Starboard half of a drone's elevator, 40 a year; it also drives the port half. x runs aft from the hinge axis, y outward from the centreline, z up.
- Swings ±20° on a ø2 steel wire drawn in from the tip. The wire's outer end is bent into a 9 mm hook, which must be glued in and cut free for service.
- Stabiliser: ends at y 361, about 15 mm deep at its rear edge, with a hollow of R7.6 round the hinge. Its lugs, 6 wide, stand at y 56, 196 and 336. Carbon tubes keep it from growing as nylon does.
- Port half: bonded at y 0, with a ø4 rod at x 12.5 reaching 35 mm into each half.
- Control horn: 2 mm plate at y 125, entering from below between x 5 and 20, up to z -1.5.
- Torque: 0.16 N m in cruise, 0.7 N m at servo stall.
- Surface up to 60 °C in the sun.

Light behind the hinge and solid at the hinge: nylon powder printing gives both in one piece. The wedge is 48 mm deep behind the axis with a 0.8 mm skin. Its nose of R6.8 leaves 0.8 mm in the stabiliser's hollow and is cut flat at x -5, where the hollow hides it near neutral. Beyond 7° of swing an edge of the flat comes out, by 1.3 mm at 20°, and the gap there grows to 1.3 mm, which does no harm.

Solid bays stand only where load enters: at the lugs, the horn and both ends. The servo's torque enters at y 125, and the ø4 rod and the bonded face carry half of it across to port.

The inner lug has 0.5 mm on each side and locates the part. The outer two have 1.5 mm, because 280 mm of nylon grows about 1.1 mm over 40 K.

At the lugs the bore is printed at 2.03 mm and reamed to 2.05. The other solid bays have 2.3 mm, and between the bays the wire crosses the open hollow, up to 127 mm at a stretch. The bores at the lugs have no lead-in, so the wire needs a 2 mm point ground on its inner end to find the next one. Its hook lies in a 5 mm groove at the tip, from which a pick can lift it. Small holes underneath let the powder out.

CAD program (build123d, mm):

```python
"""Elevator right."""

import math
from build123d import *

CUT = Mode.SUBTRACT
BOTTOM = (Align.CENTER, Align.CENTER, Align.MIN)
BOND = 0.4  # glue line or sliding play round a tube in a printed socket, on the diameter
SKIN = 0.8
STAB_HALF = 361
TAIL_NOSE, TAIL_FLAT, TAIL_CHORD, TRAILING_EDGE = 6.8, 5, 48, 0.9  # elevator and rudder; a blunt edge
LUG = 6
WIRE_WAY = 2.3
HINGE_EYE = 2.03
CHEEK, LUG_PLAY, LUG_FLOAT = 2, 0.5, 1.5  # on each side of a lug: the surface's wall, and the room where the lug locates it or lets it grow
KNUCKLE, WIDE_KNUCKLE = LUG + 2 * (LUG_PLAY + CHEEK), LUG + 2 * (LUG_FLOAT + CHEEK)  # the solid bay of a control surface round each lug
ELEVATOR_X, ELEVATOR_LUGS, JOINER_X = 851.5, (56, 196, 336), 864
ELEVATOR_KNUCKLES = (KNUCKLE, WIDE_KNUCKLE, WIDE_KNUCKLE)  # only the inner lugs locate the elevator
JOINER = (4, 70)
HOOK = 9
HOOK_GROOVE = 5
ARM_T = 2
HORN_TAB = (5, 20, -1.5, -6.5)
ELEVATOR_SERVO_Y = 125


def sin(degrees):
    return math.sin(math.radians(degrees))


def cos(degrees):
    return math.cos(math.radians(degrees))


def both(half, middle=0):
    return middle - half, middle + half


def across(y):
    """The x-z plane at y; its normal points to port."""
    return Plane.XZ.offset(-y)


def block(x, y, z, mode=Mode.ADD):
    """A box between two values on each axis."""
    with Locations((min(x), min(y), min(z))):
        Box(abs(x[1] - x[0]), abs(y[1] - y[0]), abs(z[1] - z[0]), align=Align.MIN, mode=mode)


def posts(places, diameter, z, mode=Mode.ADD):
    """Upright bosses, or holes, between two heights."""
    with Locations(*[(x, y, min(z)) for x, y in places]):
        Cylinder(diameter / 2, abs(z[1] - z[0]), align=BOTTOM, mode=mode)


def spanwise(at, diameter, spans, mode=Mode.ADD):
    """Collars, or bores, along y through the point (x, z)."""
    for y0, y1 in spans:
        with Locations((at[0], (y0 + y1) / 2, at[1])):
            Cylinder(diameter / 2, abs(y1 - y0), rotation=(90, 0, 0), mode=mode)


def sweep_span(sketch, spans, mode=Mode.ADD):
    """Draws a section (x, height) out along y."""
    for y0, y1 in spans:
        extrude(across(y0) * sketch, amount=y1 - y0, dir=(0, 1, 0), mode=mode)


def bays(ribs):
    """The rooms between ribs, which are given as (from, to)."""
    return [(a[1], b[0]) for a, b in zip(ribs, ribs[1:])]


def tail_wedge(inset=0):
    """The section of elevator and rudder, about the hinge; the nose is flat where the cove hides it near neutral."""
    slope = math.degrees(math.asin((TAIL_NOSE - TRAILING_EDGE / 2) / TAIL_CHORD))
    radius, end = TAIL_NOSE - inset, TAIL_CHORD - 12 * inset
    half = (radius - end * sin(slope)) / cos(slope)
    corners = [(radius * sin(slope), radius * cos(slope)), (end, half), (end, -half), (radius * sin(slope), -radius * cos(slope))]
    with BuildSketch() as section:
        with BuildLine():
            Polyline(*corners)
            ThreePointArc(corners[-1], (-radius, 0), corners[0])
        make_face()
        with Locations((inset - TAIL_FLAT, 0)):
            Rectangle(TAIL_NOSE, 2 * TAIL_NOSE, align=(Align.MAX, Align.CENTER), mode=CUT)
    return section.sketch


def lug_notch(nose):
    """The room that a lug sweeps in the nose of a control surface."""
    with BuildSketch() as notch:
        Circle(2.9)
        Polygon((0, 2), (-nose - 1, (nose + 1) / 2 + 2), (-nose - 1, -(nose + 1) / 2 - 2), (0, -2), align=None)
    return notch.sketch


def control_surface(section, room, nose, span, lugs, horn=None, hook=True, widths=None):
    """A hollow surface along y about its hinge, with solid bays at the lugs, the horn and the wire's hook."""
    y0, y1 = span
    knuckles = [both(width / 2, y) for y, width in zip(lugs, widths or [KNUCKLE] * len(lugs))]
    solid = sorted([(y0, y0 + 2), (y1 - 2 - HOOK_GROOVE * hook, y1), *knuckles, *([both(3, horn)] if horn is not None else [])])
    with BuildPart() as surface:
        sweep_span(section, [span])
        sweep_span(room, bays(solid), CUT)
        sweep_span(lug_notch(nose), [(a + CHEEK, b - CHEEK) for a, b in knuckles], CUT)
        spanwise((0, 0), HINGE_EYE, [span], CUT)
        spanwise((0, 0), WIRE_WAY, bays([(y0, y0), *sorted(knuckles), (y1, y1)]), CUT)
        if hook:
            block((0, HOOK + 2), (y1 - HOOK_GROOVE, y1), both(WIRE_WAY / 2), CUT)
        if horn is not None:
            block((HORN_TAB[0] - 0.1, HORN_TAB[1] + 0.1), both(ARM_T / 2 + 0.1, horn), (-nose - 1, HORN_TAB[2]), CUT)
        posts([(nose + 3, y) for a, b in bays(solid) for y in (a + 6, b - 6)], 4, (-nose - 1, -2), CUT)  # the powder leaves here
    return surface.part


horn = ELEVATOR_SERVO_Y

with BuildPart() as half:
    add(control_surface(tail_wedge(), tail_wedge(SKIN), TAIL_NOSE, (0, STAB_HALF), ELEVATOR_LUGS, horn, widths=ELEVATOR_KNUCKLES))
    spanwise((JOINER_X - ELEVATOR_X, 0), JOINER[0] + 2.4, [(0, JOINER[1] / 2 + 1)])
    spanwise((JOINER_X - ELEVATOR_X, 0), JOINER[0] + BOND, [(0, JOINER[1] / 2 + 1)], CUT)

result = half.part
```
